Between a reducer and the wrist fork of a robot goes a ring that turns with both, 400 a year. With z = 0 on the reducer's output face, the reducer offers eight M10 threads and two 10 mm pin holes on 124 mm and a 90 mm recess 5 mm deep. The fork's face lies at z = 103, with a 90 mm bore, twenty 9 mm holes on 188 mm and two 10 mm pin holes on 150 mm. In that bore a sleeve of 82 mm inside diameter ends at z = 109; the ring must hold it there, as it keeps a bearing on its seat. A fixed housing bored 196 mm surrounds the ring up to z = 72, drive shafts with a 32 mm bearing pass through the middle, and a 6 mm zero mark sits in the side at z = 8. Torque is 1,350 Nm rated and 3,400 Nm at peak, with about 2 kNm of bending.

The two bolt circles set the shape: a neck 152 mm across inside the housing, then a flange of 202 mm for the fork. The flange is wider than the housing's bore, so it starts at z = 75, 3 mm in front of it. A blank with that step suits a sand casting in A356-T6, light and cheap in tooling at this volume, turned all over so that both spigots run true.

Eight long M10 screws go right through. At rated torque each needs 1,350 / (8 × 0.062 × 0.15) = 18 kN of preload, which the aluminium stands under their heads. At peak the two pins share the load. The counterbores are 11 mm deep, to sink 10 mm heads below the fork's face.

The flange is 28 mm thick and takes M8 threads 19 mm long, over two diameters. Spigots of 89.96 mm, 4 mm long at the reducer and 6 mm at the fork, centre the joints, and the end of the longer one holds the fork's sleeve. The 70 mm bore clears the shafts.

The model, in CadQuery:

```python
"""Output ring."""

import math
import cadquery as cq

EDGE = 0.5  # chamfer on turned edges
TAP_DRILL = {3: 2.5, 4: 3.3, 5: 4.2, 6: 5, 8: 6.8, 10: 8.5, 12: 10.2, 16: 14, 20: 17.5}
CLEAR = {3: 3.4, 4: 4.5, 5: 5.5, 6: 6.6, 8: 9, 10: 11, 12: 13.5, 16: 17.5, 20: 22}
COUNTERBORE = {5: 10, 6: 11, 8: 14, 10: 17, 12: 20, 16: 26}
POINT = 0.3  # height of a 118 degree drill point, in diameters


def polar(r, angle):
    return r * math.cos(math.radians(angle)), r * math.sin(math.radians(angle))


def circle_of(diameter, count, start=None):
    """Spots on a pitch circle, straddling the x axis unless a start angle is given."""
    start = 180 / count if start is None else start
    return [polar(diameter / 2, start + k * 360 / count) for k in range(count)]


def level(z, way=1):
    return cq.Plane(origin=(0, 0, z), xDir=(1, 0, 0), normal=(0, 0, way))


def radial(angle, radius, z):
    return cq.Plane(origin=(*polar(radius, angle), z), xDir=(0, 0, 1), normal=(*polar(1, angle), 0))


def drill(on, spots, d, depth, sink=None):
    """Drilled holes in a face, to be cut. sink: (diameter, depth) of a wider mouth."""
    mouth, length = sink or (d, 0)
    step = [(mouth / 2, -length), (d / 2, -length)] if sink else []
    section = [(0, 1), (mouth / 2, 1), *step, (d / 2, -depth), (0, -depth - POINT * d)]
    tool = cq.Workplane("XZ").polyline(section).close().revolve(360, (0, 0, 0), (0, 1, 0)).val()
    return cq.Workplane(on).pushPoints(spots).eachpoint(lambda spot: tool.moved(spot), True)


FOREARM_LENGTH = 1500
REDUCER_LENGTH = 50
OUTPUT_CIRCLE, OUTPUT_COUNT, OUTPUT_SCREW = 124, 8, 10
DOWEL = 10
DOWEL_DEPTH = 14
NOTCH_SHANK = 6
ARM_FRONT = -555
EXTENSION = 400
SPIGOT, SPIGOT_LENGTH = 89.96, 6
BORE = 70
FORK_END = 360
RING_THICK, RING_LENGTH, RING_NECK = 28, 103, 152
HOUSING_REAR = FOREARM_LENGTH + ARM_FRONT - EXTENSION
HOUSING_SEAT = HOUSING_REAR - (FORK_END + RING_LENGTH + REDUCER_LENGTH)
GAUGE_ANGLE, GAUGE_Z = 150, 90
FORK_RIM = 101
FORK_STUD = (16, 35)
FORK_JOINT, FORK_DOWEL_CIRCLE = circle_of(188, 20), 150

bottom, top = -4, RING_LENGTH + SPIGOT_LENGTH
shoulder = RING_LENGTH - RING_THICK

OUTPUT_RING = [
    (SPIGOT / 2 - EDGE, bottom),
    (SPIGOT / 2, bottom + EDGE),
    (SPIGOT / 2, 0),
    (RING_NECK / 2 - EDGE, 0),
    (RING_NECK / 2, EDGE),
    (RING_NECK / 2, shoulder),
    (FORK_RIM - EDGE, shoulder),
    (FORK_RIM, shoulder + EDGE),
    (FORK_RIM, RING_LENGTH - EDGE),
    (FORK_RIM - EDGE, RING_LENGTH),
    (SPIGOT / 2, RING_LENGTH),
    (SPIGOT / 2, top - EDGE),
    (SPIGOT / 2 - EDGE, top),
    (BORE / 2 + EDGE, top),
    (BORE / 2, top - EDGE),
    (BORE / 2, bottom + EDGE),
    (BORE / 2 + EDGE, bottom),
]

RING_FIXING = drill(
    level(RING_LENGTH),
    circle_of(OUTPUT_CIRCLE, OUTPUT_COUNT),
    CLEAR[OUTPUT_SCREW],
    RING_LENGTH + 1,
    sink=(COUNTERBORE[OUTPUT_SCREW], 11),
)
FORK_TAPS = drill(level(RING_LENGTH), FORK_JOINT, TAP_DRILL[8], 22, sink=(8, FORK_STUD[0] + 3))
RING_PINS = drill(level(RING_LENGTH), circle_of(FORK_DOWEL_CIRCLE, 2), DOWEL, DOWEL_DEPTH)
REDUCER_PINS = drill(level(0, -1), circle_of(OUTPUT_CIRCLE, 2, 0), DOWEL, DOWEL_DEPTH)
A4_NOTCH = drill(
    radial(GAUGE_ANGLE + 90, RING_NECK / 2, GAUGE_Z - HOUSING_SEAT - REDUCER_LENGTH),
    [(0, 0)],
    NOTCH_SHANK,
    NOTCH_SHANK + 1.5,
)

result = (
    cq.Workplane("XZ")
    .polyline(OUTPUT_RING)
    .close()
    .revolve(360, (0, 0, 0), (0, 1, 0))
    .cut(RING_FIXING)
    .cut(FORK_TAPS)
    .cut(RING_PINS)
    .cut(REDUCER_PINS)
    .cut(A4_NOTCH)
)
```
